Air force reaches a gripper's jaw through this rod, which also guides the jaw in 12 mm bushes. Taking the shoulder at the jaw as zero, the 21 mm jaw with a hardened washer sunk flush in its face, a conical washer and an M10 x 1.25 nut lie on one side, clamped with 5 kN, the last two in a pocket of the jaw whose floor is at 10.3, so that the nut ends at 23.6; on the other, the piston and its magnet holder begin at 48.5, are 15 long with 9 mm bores, and are followed by a 12 mm tail rod with a 9 mm recess 9.5 deep, drawn up with 3.7 kN by an M6 x 25 screw. The rod carries 264 N and up to 12.6 N m, must be held against turning while the nut is tightened with 7 mm of it bare, and has a seal that comes within 9.5 mm of the shoulder when the jaw is closed; 4,000 are needed a year, for damp and dusty cells.

Damp and a running seal call for a smooth stainless shaft, so the rod is turned from 303 and ground to 11.97.

An M10 stud leaves a narrow shoulder. With 5 kN on about 22 mm² it sees 227 MPa, which bright bar carries. Beside the piston the rod narrows to a neck of 8.4 mm. Even with the full 12.6 N m it would see 217 MPa in bending and 67 MPa from the screw.

Two spanner flats, 11 across and 6 long, fit the bare length. They run out in an 8 mm radius that ends 8.7 from the shoulder, so they stay outside the seal.

At the other end an 8.99 spigot, 24 long, passes through the 15 mm stack and enters the tail by 9, which centres all three pieces. The M6 thread is inside it.

The model, in FreeCAD:

```python
"""Piston rod."""

import math
import FreeCAD as App
import Part
from FreeCAD import Vector

JAW_TRAVEL = 20  # each jaw
ROD_D = 12
RUNNING = 0.03  # comes off every shaft that runs or slides in a bush or bore
LEAD = 0.3  # lead-in on bores and spigots
DRILL_POINT = 140
JAW_GAP = 92  # closed
STUD_M = 10
STUD_L = 25
STUD_TIP_D, STUD_TIP_L, STUD_TIP_CHAMFER = 7.6, 1.2, 0.7
RELIEF_W, RELIEF_DEPTH = 1.5, 0.3
SHOULDER_LEAD, SHOULDER_LEAD_L = 0.3, 0.8  # starts inside the seals' lips, which cross the thread on a sleeve
FLAT_DEPTH = 0.5
FLAT_L, FLAT_RUN_OUT = 6, 8  # the radius lifts the rod seal's lip at 20 degrees, and ends outside it in use
SPIGOT_D = 9
SPIGOT_PLAY = 0.01
SPIGOT_ENTRY = 9
JOINT_M = 6
JOINT_DRILL = 5
JOINT_THREAD, JOINT_DEPTH = 15, 18
PISTON_L = 9
HOLDER_L = 6
STACK_L = PISTON_L + HOLDER_L
STOP_X = (STACK_L + JAW_TRAVEL) / 2
ROD_L = JAW_GAP / 2 + STOP_X - STACK_L
SPIGOT_L = STACK_L + SPIGOT_ENTRY


def turned(*corners):
    """A solid of revolution about z, from the corners (diameter, z) of its half section."""
    points = [Vector(d / 2, 0, z) for d, z in corners]
    face = Part.Face(Part.makePolygon(points + points[:1]))
    return face.revolve(Vector(0, 0, 0), Vector(0, 0, 1), 360)


def tapped(m, drill, thread, depth, sink=0):
    """A blind tapped hole down from z = 0: the thread at its major diameter, and the tap drill beyond."""
    point = drill / 2 / math.tan(math.radians(DRILL_POINT / 2))
    mouth = [(sink, 0), (m, (m - sink) / 2)] if sink else [(m, 0)]
    return turned((0, 0), *mouth, (m, -thread), (drill, -thread), (drill, -depth), (0, -depth - point))


def stud_tip():
    """Corners (diameter, z) of a shaft's tip, up to the thread; the shoulder is z = 0."""
    tip = -STUD_L + STUD_TIP_L
    return [(STUD_TIP_D - 2 * STUD_TIP_CHAMFER, -STUD_L), (STUD_TIP_D, -STUD_L + STUD_TIP_CHAMFER), (STUD_TIP_D, tip), (STUD_M, tip + (STUD_M - STUD_TIP_D) / 2)]


def shoulder(stud, d):
    """Corners (diameter, z) of the relief and the shoulder between a stud and its shaft."""
    relief = stud - 2 * RELIEF_DEPTH
    return [(stud, -RELIEF_W), (relief, -RELIEF_W), (relief, 0), (d - 2 * SHOULDER_LEAD, 0), (d, SHOULDER_LEAD_L)]


def slot(y):
    """A cutter across the rod, centred on y: a slot along z with round ends."""
    x, r = -ROD_D / 2, FLAT_RUN_OUT
    a, b = Vector(x, y - r, -FLAT_L), Vector(x, y - r, FLAT_L)
    c, d = Vector(x, y + r, FLAT_L), Vector(x, y + r, -FLAT_L)
    wire = Part.Wire([
        Part.LineSegment(a, b).toShape(),
        Part.Arc(b, Vector(x, y, FLAT_L + r), c).toShape(),
        Part.LineSegment(c, d).toShape(),
        Part.Arc(d, Vector(x, y, -FLAT_L - r), a).toShape(),
    ])
    return Part.Face(wire).extrude(Vector(ROD_D, 0, 0))


d, spigot, end = ROD_D - RUNNING, SPIGOT_D - SPIGOT_PLAY, ROD_L + SPIGOT_L
neck = spigot - 2 * RELIEF_DEPTH
rod = turned((0, -STUD_L), *stud_tip(), *shoulder(STUD_M, d), (d, ROD_L), (neck, ROD_L), (neck, ROD_L + RELIEF_W), (spigot, ROD_L + RELIEF_W), (spigot, end - LEAD), (spigot - 2 * LEAD, end), (0, end))
joint = tapped(JOINT_M, JOINT_DRILL, JOINT_THREAD, JOINT_DEPTH, JOINT_M + LEAD)
rod = rod.cut(joint.translated(Vector(0, 0, end)))
# Spanner flats, which run out in a radius
flat_y = ROD_D / 2 - FLAT_DEPTH + FLAT_RUN_OUT
for y in (-flat_y, flat_y):
    rod = rod.cut(slot(y))

result = rod
Part.show(result)
```
